A toy's hand-held motor unit runs on two AA cells. This part houses them and carries their contacts. Datum: centre of the open side, which faces down; x along the cells, z up into the unit.

- Cells: two, up to Ø14.5 × 50.5 mm, side by side 15.4 mm apart, axes at z 7.5
- Contacts: three metal strips, bases at z 25.2, each held by a live 2.6 × 8 screw at (−19.5, 0) or (19.5, ±7.7); their 6 mm wide legs reach down to the cells' ends
- The screws must never touch a cell
- Door: tongue 12 mm wide at the −x end; M3 × 10 screw at x 35.2, threading into a brass insert Ø4 × 4; door's boss ends at z 2.8
- Room: 34.2 mm wide between the unit's ribs; 16.6 mm high beyond y ±12, where ribs stand over the roof; 26 mm high between those, and 29 over the contact screws, whose heads end at z 27.7
- Survives 850 mm drops with cells in
- 60,000 a year

The contacts' bases sit well above the cells so that their legs are long and springy. The tray therefore has a roof at z 15, with three bosses standing on it to z 25.2. Their screw holes are blind: they end at the roof's top, so 1.4 mm of plastic lies between a live screw point and the cells.

The bay is 58 by 30.6 mm at its mouth. The spare length leaves nearly 4 mm at each end for the legs, which come through four windows in the roof. A rib between the cells keeps them apart.

At one end a notch takes the door's tongue, at the other a lug holds the brass insert. The insert goes in from above and rests on a shoulder, so tightening the door pulls it home and not out.

It is injection-moulded ABS with 1.4 mm walls. Everything opens up or down, so the mould needs no slides.

The part in build123d (millimetres):

```python
"""Battery tray."""

from functools import cache
from math import radians, tan
from build123d import *

WALL = 2
RIB = 1.2
CORE_DRAFT = 0.6  # bores, bosses and ribs, degrees
PLAY = 0.3  # on the diameter of a running fit
PILOT_D = 2.1
BOSS_D = 5.6
CELL_LENGTH = 50.3
CELL_PITCH = 15.4
BAY_L = 58
BAY_W = 30.6
BAY_H = 15
BAY_WALL = 1.4
DOOR_SCREW = 35.2
DOOR_TONGUE = 12
DOOR_CUP = 2.8
CAPTIVE_D = 3
CAPTIVE_LENGTH = 10
INSERT_D = 4
INSERT_LENGTH = 4
CONTACT_W = 6
CONTACT_SCREW = 19.5
CONTACT_Z = 25.2
HIGH = (Align.CENTER, Align.CENTER, Align.MAX)


def lean(height, angle=CORE_DRAFT):
    """How far a drafted face leans over that height."""
    return abs(height) * tan(radians(angle))


def section(*points, plane=Plane.XZ):
    """A closed outline through points; on XZ they are radius and height."""
    with BuildSketch(plane) as sketch:
        with BuildLine():
            Polyline(*points, close=True)
        make_face()
    return sketch.sketch


def rounded_box(width, height, radius, at=(0, 0)):
    with BuildSketch() as sketch:
        with Locations(at):
            RectangleRounded(width, height, radius)
    return sketch.sketch


def drafted(sketch, wide, narrow, angle=CORE_DRAFT):
    """The outline as drawn at height wide, tapering toward height narrow."""
    prism = Solid.extrude(Pos(0, 0, wide) * sketch.face(), (0, 0, narrow - wide))
    sides = [face for face in prism.faces() if abs(face.normal_at().Z) < 0.5]
    return prism.draft(sides, Plane((0, 0, wide), z_dir=(0, 0, narrow - wide)), angle)


def pin(diameter, tip, root, angle=CORE_DRAFT):
    """A boss or core pin on Z: that diameter at height tip, growing by its draft toward height root."""
    small, large = diameter / 2, diameter / 2 + lean(root - tip, angle)
    radii = (small, large) if tip < root else (large, small)
    return Solid.make_cone(*radii, abs(root - tip), Plane.XY.offset(min(tip, root)))


def rib(length, tip, root, thickness=RIB):
    """A rib along X, of that length and thickness at height tip."""
    grow = 2 * lean(root - tip)
    with BuildSketch() as foot:
        Rectangle(length + grow, thickness + grow)
    return drafted(foot.sketch, root, tip)


def pilot(mouth, floor):
    """The hole in which a tapping screw forms its thread."""
    way, r = 1 if floor > mouth else -1, PILOT_D / 2
    with BuildPart() as hole:
        revolve(section((0, mouth), (r + 0.35, mouth), (r + 0.05, mouth + way * 0.4), (r + 0.05 - lean(floor - mouth), floor), (0, floor)), Axis.Z)
    return hole.part


BAY_END = BAY_L / 2 + BAY_WALL
CONTACT_PLACES = [(-CONTACT_SCREW, 0), (CONTACT_SCREW, CELL_PITCH / 2), (CONTACT_SCREW, -CELL_PITCH / 2)]
INSERT_TOP = DOOR_CUP - WALL + CAPTIVE_LENGTH


def contact_windows():
    return [(x * (BAY_L / 2 - 2.7), y * CELL_PITCH / 2) for x in (1, -1) for y in (1, -1)]


@cache
def make_battery_tray():
    top = BAY_H + BAY_WALL
    with BuildPart() as tray:
        add(drafted(rounded_box(2 * BAY_END, BAY_W + 2 * BAY_WALL, 3), 0, top))
        add(drafted(rounded_box(4, 5, 0.5, (BAY_END + 1, 0)), DOOR_CUP, INSERT_TOP - 1))
        with Locations((DOOR_SCREW, 0)):  # the door's screw draws its insert onto a shoulder
            add(pin(2 * INSERT_D, INSERT_TOP, DOOR_CUP))
            add(pin(CAPTIVE_D + PLAY, INSERT_TOP - INSERT_LENGTH, DOOR_CUP), mode=Mode.SUBTRACT)
            with Locations((0, 0, INSERT_TOP)):
                Cylinder(INSERT_D / 2, INSERT_LENGTH, align=HIGH, mode=Mode.SUBTRACT)
        add(drafted(rounded_box(BAY_L, BAY_W, 1.4), 0, BAY_H), mode=Mode.SUBTRACT)
        add(rib(CELL_LENGTH - 6, BAY_H - 5, BAY_H + 0.5))
        with Locations(*CONTACT_PLACES):  # the screws are live: their holes are blind, and the roof lies between their points and the cells
            add(pin(BOSS_D, CONTACT_Z, top))
            add(pilot(CONTACT_Z, top), mode=Mode.SUBTRACT)
        with Locations(*contact_windows()):
            add(drafted(rounded_box(4.6, CONTACT_W + 0.6, 0.3), top, BAY_H), mode=Mode.SUBTRACT)
        with Locations((-BAY_END, 0)):  # notch for the door's tongue
            add(drafted(rounded_box(6, DOOR_TONGUE + 0.6, 0.3), 0, 2.2), mode=Mode.SUBTRACT)
    return tray.part


result = make_battery_tray()
```
